Inside the rear cap of a stepper motor, soldered joints and tied leads lie close to the bare aluminium floor, and this part must keep them apart at up to 80 V. The floor lies 14 mm from the cap's stack face, and cord over the leads reaches 12.8 mm. The floor is flat from a radius of 27.5 mm, where the fillet of the round bearing boss ends, out to an octagon 75.3 mm across its flats, where the wall's fillet begins. The part must not come loose or turn while the motor vibrates. 30,000 a year are needed.

There is 1.2 mm between floor and cord. A 1 mm polyester sheet leaves 0.2 mm, so the cord doesn't rub, and it insulates far beyond 80 V.

The part is flat and has no fine detail, so it is die-cut from sheet with an adhesive back. That also fixes it without screws or clips.

Its outline is an octagon 74.6 mm across the flats with corners of R6, and its bore is Ø56. Both edges stop short of the cap's fillets, by about 0.35 mm outside and 0.5 mm inside. A larger ring would ride up on a fillet and lift off its adhesive. The octagon also keeps the ring from turning in the cap.

The model, in CadQuery:

```python
"""Insulating ring. z = 0 is its free face, 13 mm from the cap's stack face; the face at z = 1 carries the adhesive and lies on the floor."""

from math import cos, radians, sin, tan
import cadquery as cq

HOLLOW_R = 6
POLES = 8
RING, RING_BORE, RING_T = 37.3, 56, 1  # self-adhesive, on the rear cap's floor
POLE_ANGLE = 360 / POLES


def turned(x, y, angle):
    """The point (x, y) turned about the motor's axis."""
    a = radians(angle)
    return x * cos(a) - y * sin(a), x * sin(a) + y * cos(a)


def octagon(apothem):
    """Corners of an octagon with a flat behind each pole."""
    return [turned(apothem, apothem * tan(radians(POLE_ANGLE / 2)), POLE_ANGLE * k) for k in range(POLES)]


ring = (
    cq.Workplane("XY")
    .polyline(octagon(RING))
    .close()
    .extrude(RING_T)
    .edges("|Z")
    .fillet(HOLLOW_R)
    .cut(cq.Workplane("XY").circle(RING_BORE / 2).extrude(RING_T))
)

result = ring
```
